The tyre gives a 300 g toy robot its grip on tables and hard floors, and it has to go on by hand without glue. Its axle runs 25 mm above the floor, and the bodywork leaves a radius of 26 mm. Measured inward from the wheel's outer edge, the wheel has a nose of 43 mm diameter down to 1.4 mm, then steps up to a rim of 46.4 mm that grows to 46.6 mm at its back edge, 9.5 mm in. Behind that edge the rim is open. The tyre may be up to 11 mm wide. It must drive without creeping at 0.07 N m, where it would slip on the floor, and must not walk off sideways in turns. The yearly need is 400,000, two for each robot.

TPE grips well and is moulded like any other plastic, with no curing. The outer radius is 24.5 mm as moulded and 25 mm, the axle height, once on the rim; the width is 10.5 mm.

Friction on the rim has to carry the torque, so the bore is moulded 0.5 mm smaller in radius than the rim. That is 0.5 / 22.8, a stretch of about 2 %, which a hand can manage. But it also carries the tread outward by nearly 0.5 mm: a tyre moulded at 25 mm would hold the axle about 25.5 mm above the floor, and leave 0.5 mm to the bodywork instead of 1 mm. So the outer radius is moulded at 24.5 mm, which grows to 25 mm on the rim. That leaves a wall of 1.3 mm under the ribs instead of 1.8 mm and takes about a quarter off its squeeze on the rim, so the first mouldings must be tried for creep at 0.07 N m. If they creep, the mould's core is turned down for a tighter bore.

Both side forces have their own stop. A lip 1.4 mm thick reaches in to 43 mm diameter in front of the rim's step, so the tyre can't slide inward. At the back a low bead drops behind the rim's edge and stops it from sliding outward; its last half millimetre flares to help it over. The bead is soft enough to strip off the mould's core.

The tread has 140 ribs, 0.4 mm deep, and stops short of both side faces, where the shoulders are rounded.

The model, in CadQuery:

```python
"""Tyre."""

import math
import cadquery as cq

TYRE_R = 24.5  # as moulded; the rim stretches it to 25
TYRE_WIDTH = 10.5
TREAD_RIBS, TREAD_DEPTH = 140, 0.4
TYRE_DIMPLES, TYRE_DIMPLE_R, TYRE_DIMPLE_D = (25, 145, 265), 22.4, 1.5  # on the flat of the face, inside the rounded shoulder
DISC_R = 21.5
RIM_R, RIM_DEPTH = 23.3, 9.5
TYRE_STRETCH, TYRE_LIP, TYRE_BEAD = 0.5, 1.4, 0.8


def polar(r, angle):
    return (r * math.cos(math.radians(angle)), r * math.sin(math.radians(angle)))


RIM_SEAT = [(DISC_R, -TYRE_LIP), (RIM_R - 0.1, -TYRE_LIP), (RIM_R, -RIM_DEPTH)]

pitch = 360 / TREAD_RIBS
tread = [polar(TYRE_R - deep, pitch * (k + at)) for k in range(TREAD_RIBS) for at, deep in ((0, 0), (0.4, 0), (0.7, TREAD_DEPTH))]
tyre = cq.Workplane("XY", origin=(0, 0, -0.8)).polyline(tread).close().extrude(1.6 - TYRE_WIDTH)

shoulder = TYRE_R - TREAD_DEPTH - 0.1
tyre = tyre.union(cq.Workplane("XY").circle(shoulder).extrude(-TYRE_WIDTH).edges("%CIRCLE").fillet(0.7))

seat = [(r - TYRE_STRETCH, z) for r, z in RIM_SEAT[1:]]  # moulded 2 % under the rim
bead = [(RIM_R - TYRE_BEAD, -RIM_DEPTH), (RIM_R - TYRE_BEAD, 0.5 - TYRE_WIDTH), (RIM_R - TYRE_BEAD + 0.3, -TYRE_WIDTH)]  # snaps behind the rim
bore = (
    cq.Workplane("XZ")
    .polyline([(0, 0), (DISC_R, 0), RIM_SEAT[0], *seat, *bead, (0, -TYRE_WIDTH)])
    .close()
    .revolve(360, (0, 0, 0), (0, 1, 0))
)
dimples = (
    cq.Workplane("XY")
    .pushPoints([polar(TYRE_DIMPLE_R, a) for a in TYRE_DIMPLES])
    .circle(TYRE_DIMPLE_D / 2)
    .extrude(-0.2)
)

result = tyre.cut(bore).cut(dimples)
```
